The rear cover of a worm-gear case holds one of the two bearings of the wheel's shaft. Datum: the wheel's centre; lengths run rearward along its axis, x points to the worm, y at right angles.

The case's joint face, 51 mm across, lies at 17.5 mm, with a 45 mm bore going 2.5 mm deep into it. Beyond that bore the case is hollow, 44 mm across, as far as the wheel at 7 mm, but on the x side the worm reaches in from 9.8 mm. Its M4 threads are at (8, 28), (-29, 0) and (8, -28). The bearing is 35 mm outside and 11 mm wide, with its rear face at 23.1 mm, and must line up with its partner in the case. Behind the shaft a loose 15 x 2 mm washer, from 23.3 to 25.3 mm, has to stay in place until an M5 cap screw is put through from the rear.

The shaft pushes rearward with up to 2,200 N. Greased, -15 to +50 °C; 20,000 a year.

The thrust lands on the bearing's outer ring and leaves through three screws. They aren't evenly spread about the axis: the two at x = 8 carry about 860 N each, or 98 MPa in an M4 thread, which is comfortable. The ears need more care: bare rounds would meet the flange in a neck 5.1 mm wide at the joint and 3.4 mm at the rear. With the screw's axis 3.9 mm further out, 860 N would bend that neck to about 200 MPa, over A380's yield of about 160 MPa. So each ear's sides run straight in to the flange, 9 mm wide at the joint and 8.4 mm at the rear, which brings the stress down to about 95 MPa.

A die casting in A380 gives the stepped cup, the 5 mm flange and its ears in one shot. Only the faces that matter are then turned: joint, register and bearing seat, all in one chucking, so that they share an axis. The register is 44.99 mm, 0.01 mm under the case's bore, with a 0.3 mm chamfer to find its way in. The cup's wall round the bearing is 3 mm.

Behind the bearing a 17 mm pocket keeps the washer roughly central with 0.9 mm of room at its back. A 10 mm hole lets the screw's head through.

The part in FreeCAD (millimetres):

```python
"""Gear cover. The origin is the wheel's centre; z points forward, so lengths to the rear are negative."""

from math import radians, tan

import FreeCAD as App
import Part
from FreeCAD import Vector

HUB = 12
BEARING, END_FLOAT = (15, 35, 11), 0.1  # two 7202 B, face to face: bore, outside, width
SEAT_FLOOR, SEAT_PLAY = HUB + BEARING[2], 0.01  # seats H7, journals k5
CASE_R, JOINT, REGISTER_D, COVER_T, EAR_D = 25.5, -17.5, 45, 5, 9
REGISTER_L, REGISTER_PLAY, REGISTER_LEAD = 2.5, 0.01, 0.3  # it sets the cover's bearing in line with the case's
SPIGOT_END = JOINT + REGISTER_L - 0.5
EARS = [(8, 28), (-29, 0), (8, -28)]
STOCK = 0.5


def prism(points, direction):
    return Part.Face(Part.makePolygon(points + points[:1])).extrude(direction)


def turned(*profile, r=0):
    """A round body from its (diameter, z) corners; r rounds those that lie between its ends."""
    points = [Vector(d / 2, 0, z) for d, z in profile]
    face = Part.Face(Part.makePolygon(points + points[:1]))
    body = face.revolve(Vector(0, 0, 0), Vector(0, 0, 1), 360)
    if r:
        low, high = min(z for d, z in profile), max(z for d, z in profile)
        edges = [
            e for e in body.Edges
            if isinstance(e.Curve, Part.Circle) and low + 1e-4 < e.Curve.Center.z < high - 1e-4
        ]
        body = body.makeFillet(r, edges)
    return body


def cone(d0, z0, d1, z1, x=0, y=0):
    return Part.makeCone(d0 / 2, d1 / 2, z1 - z0, Vector(x, y, z0))


def cover_casting():
    back, floor = JOINT - COVER_T, -SEAT_FLOOR
    draft = 2 * (COVER_T + STOCK) * tan(radians(3))
    case_d, ear_d = 2 * CASE_R, EAR_D + 0.2
    cover = cone(case_d - draft, back, case_d, JOINT + STOCK)
    for x, y in EARS:
        cover = cover.fuse(cone(ear_d - draft, back, ear_d, JOINT + STOCK, x, y))
        # From the screw's axis inward, straight sides carry the ear's width into the flange
        inward = Vector(-x, -y, 0).normalize()
        across = Vector(y, -x, 0).normalize()
        corners = [(-EAR_D / 2, JOINT + STOCK), (EAR_D / 2, JOINT + STOCK), ((EAR_D - draft) / 2, back), ((draft - EAR_D) / 2, back)]
        cover = cover.fuse(prism([Vector(x, y, z) + across * u for u, z in corners], inward * 6))
    cover = cover.fuse(
        turned((0, -HUB), (41, -HUB), (41.4, SPIGOT_END), (REGISTER_D + 0.7, SPIGOT_END), (REGISTER_D + 0.9, JOINT + STOCK), (43.5, back), (41.6, back - 1), (41.2, floor - 2.5),
               (39, floor - 3.5), (25, floor - 3.5), (22, floor - 5.7), (0, floor - 5.7))).removeSplitter()
    # Behind the bearing, a pocket keeps the end screw's washer in place
    cover = cover.cut(
        turned((0, -HUB), (34.6, -HUB), (34, floor + STOCK), (29.6, floor + STOCK), (29.4, floor - 1), (17, floor - 1), (16.6, floor - 3.2), (10.3, floor - 3.2),
               (10, floor - 5.7), (0, floor - 5.7), r=0.6))
    for x, y in EARS:
        cover = cover.cut(cone(4.4, back, 4.8, JOINT + STOCK, x, y))
    return cover


spigot = REGISTER_D - REGISTER_PLAY
seat_depth = SEAT_FLOOR + END_FLOAT
cover = (
    cover_casting()
    .cut(turned((spigot, JOINT), (80, JOINT), (80, SPIGOT_END), (spigot - 2 * REGISTER_LEAD, SPIGOT_END), (spigot, SPIGOT_END - REGISTER_LEAD)))
    .cut(Part.makeCylinder((BEARING[1] + SEAT_PLAY) / 2, seat_depth, Vector(0, 0, -seat_depth)))
    .removeSplitter()
)

result = cover
Part.show(result)
```
